Counted from the mounting face of a 200 W servo motor, this shaft stands out 30 mm in front with a standard 11 h6 end and a 4 mm keyway, though here a hub clamps it by friction. Behind the face it carries a 6001 bearing (12 mm bore) from 0.5 to 8.5 mm, a rotor core with a 14 H6 bore from 14.2 to 43.6 mm, a 608 bearing (8 mm bore) from 50 to 57 mm and an encoder hub with a 6 H6 bore from 64 to 71 mm, under a circuit board at 72.5 mm. It passes 1.9 N m at peak and runs at 3000 rpm, a spring pushes the 608 forward with 48 N, and the air gap of 0.33 mm calls for true running; 3,000 are made a year.

Diameters step down from a 15.5 mm collar toward both ends, so the bearings, the rotor core and the encoder hub each slide on from their own side and stop on a shoulder. The collar serves twice: the 6001 rests on its front and the rotor core on its rear. A groove in front of the 6001 takes a circlip, which keeps the shaft from moving back.

C45 is ample. Under the keyway a circle of 8.5 mm is left, and 1.9 N m gives 16 N/mm² there. The keyway is 18 mm long and 2.5 mm deep.

The shaft is turned from both ends in a collet and its seats are ground, because the small air gap and the encoder both depend on them. The core's seat is 14.025 mm for a press fit. Behind it an 11 mm collar stops the 608, and the 6 mm tail ends at 71 mm, 1.5 mm below the board.

The model, in CadQuery:

```python
"""Motor shaft. Z = 0 is the drive end; the tail ends under the encoder's board."""

import cadquery as cq

LEAD_IN = 0.4
LOCATING = 0.01
PRESS = 0.025
BEARING_FIT = 0.006
FRONT_BEARING, REAR_BEARING = (12, 28, 8), (8, 22, 7)
ROTOR_CLIP = (11.5, 1, 1.1)
KEY_W = 4
KEYWAY_DEPTH = 2.5
SHAFT_D, SHAFT_OUT, SHAFT_KEYWAY_L, SHAFT_KEYWAY_AT = 11, 30, 18, -17.5
FRONT_BEARING_AT = 0.5
FRONT_WEB = (-1, 3)
REAR_BEARING_AT = 50
SHEETS = 84
SHEET_T = 0.35
STACK_L = SHEETS * SHEET_T
STACK_REAR = 43.6
STACK_FRONT = STACK_REAR - STACK_L
CORE_BORE = 14
COLLAR_D, REAR_COLLAR_D, TAIL_D, TAIL_END = 15.5, 11, 6, 71
DISC_HUB_AT = 64


def profile(origin, *corners):
    """Corners (diameter, station) as (radius, z) of a piece whose origin lies at that station."""
    return [(d / 2, station - origin) for d, station in corners]


def rims(*corners):
    """A filter for the shaft's circular edges at the given corners (diameter, station)."""
    places = profile(-SHAFT_OUT, *corners)
    return lambda e: e.geomType() == "CIRCLE" and any(
        abs(e.radius() - r) < 1e-3 and abs(e.Center().z - z) < 1e-3 for r, z in places)


FRONT_BEARING_END = FRONT_BEARING_AT + FRONT_BEARING[2]
SHAFT_OUTSIDE = profile(
    -SHAFT_OUT, (0, -SHAFT_OUT),
    (SHAFT_D - LOCATING, -SHAFT_OUT), (SHAFT_D - LOCATING, FRONT_WEB[0] - 1),  # drive end, 11 h6
    (FRONT_BEARING[0] + BEARING_FIT, FRONT_WEB[0] - 1), (FRONT_BEARING[0] + BEARING_FIT, FRONT_BEARING_END),  # 6001, k5
    (COLLAR_D, FRONT_BEARING_END), (COLLAR_D, STACK_FRONT),
    (CORE_BORE + PRESS, STACK_FRONT), (CORE_BORE + PRESS, STACK_REAR),  # rotor core
    (REAR_COLLAR_D, STACK_REAR), (REAR_COLLAR_D, REAR_BEARING_AT),
    (REAR_BEARING[0] + BEARING_FIT, REAR_BEARING_AT), (REAR_BEARING[0] + BEARING_FIT, DISC_HUB_AT),  # 608, k5
    (TAIL_D - LOCATING, DISC_HUB_AT), (TAIL_D - LOCATING, TAIL_END),  # disc hub
    (0, TAIL_END))

shaft = (
    cq.Workplane("XZ")
    .polyline(SHAFT_OUTSIDE).close()
    .revolve(360, (0, 0), (0, 1))
)
shaft = shaft.edges().filter(rims((SHAFT_D - LOCATING, -SHAFT_OUT))).chamfer(0.5)
shaft = shaft.edges().filter(rims(
    (FRONT_BEARING[0] + BEARING_FIT, FRONT_WEB[0] - 1),
    (REAR_BEARING[0] + BEARING_FIT, DISC_HUB_AT),
    (TAIL_D - LOCATING, TAIL_END),
)).chamfer(0.3)
shaft = shaft.edges().filter(rims((CORE_BORE + PRESS, STACK_REAR))).chamfer(LEAD_IN)
shaft = shaft.edges().filter(rims((REAR_COLLAR_D, STACK_REAR))).fillet(0.4)

clip_groove = (
    cq.Workplane("XY", origin=(0, 0, SHAFT_OUT + FRONT_BEARING_AT - ROTOR_CLIP[2]))
    .circle(COLLAR_D / 2).circle(ROTOR_CLIP[0] / 2)
    .extrude(ROTOR_CLIP[2])
)

# the cutter's room for a closed keyway on +X
keyway = (
    cq.Workplane("YZ", origin=(SHAFT_D / 2 - KEYWAY_DEPTH, 0, SHAFT_KEYWAY_AT + SHAFT_OUT))
    .slot2D(SHAFT_KEYWAY_L, KEY_W, 90)
    .extrude(KEY_W)
)

result = shaft.cut(clip_groove).cut(keyway)
```
